The saw's carriage hangs forward off its beam, so its rear edge wants to lift. A keeper with three PTFE pads, each 290 x 22, pulls up against the beam's rear flange with up to 11 kN. The flange is raw casting; please give the pads something true to slide on.

From the beam's middle, the flange's underside is free from y 200 to 230, and a lip of the carriage passes at 235. The pads are centred on y 219 and travel to 2,245 each side of the beam's centre. The casting is 5,368 long. A 4 mm layer of putty evens it out under your piece. Twelve holes of 10 run through the flange at y 219, 470 apart and centred. M8 screws come down through them and end 14 below the flange. The keeper is shimmed to suit your thickness. It gets oil and some slurry. 60 a year; our mill stops at 1.3 m.

One continuous bar avoids joints that would catch the pads. Nothing on it needs milling: it is ground C45 flat bar, sawn to 5,350, then drilled and tapped.

It is 22 wide, like the pads, and lies from y 208 to 230, clear of the carriage's lip by 5. The pressure is 11,000 / (3 x 290 x 22) = 0.6 MPa, so the steel can stay unhardened.

The thickness comes from the screws. Of the 14 that stand out below the flange the putty takes 4, which leaves 10 of thread. At 11.5 thick the screw tips stay 1.5 behind the sliding face where the putty has its full 4. Where the raw casting leaves it less than 2.5, they would stand out and score the pads. So gauge every tip once the screws are tight and before the keeper goes on, and take out and shorten any screw that ends less than 0.5 behind the face.

The twelve M8 holes must match the beam's row over 5,170. Strip and beam are therefore drilled through one bushed template, with a position tolerance of 1.

CAD program (CadQuery, mm):

```python
"""Rear strip. The rear keeper runs on its face; its back is z = 0.
It is drawn upside down: z points down on the beam, and y = 0 lies 219 from the beam's middle."""

import cadquery as cq

RAIL_L = 1070
RAIL_COUNT = 5
WAY_L = RAIL_COUNT * RAIL_L
STRIP_SCREWS = [470 * (k - 5.5) for k in range(12)]
REAR_STRIP = (22, 11.5)

w, t = REAR_STRIP
strip = (
    cq.Workplane("XY")
    .box(WAY_L, w, t, centered=(True, True, False))
    .faces(">Z")
    .workplane(origin=(0, 0, t))
    .pushPoints([(x, 0) for x in STRIP_SCREWS])
    .hole(8)
)

result = strip
```
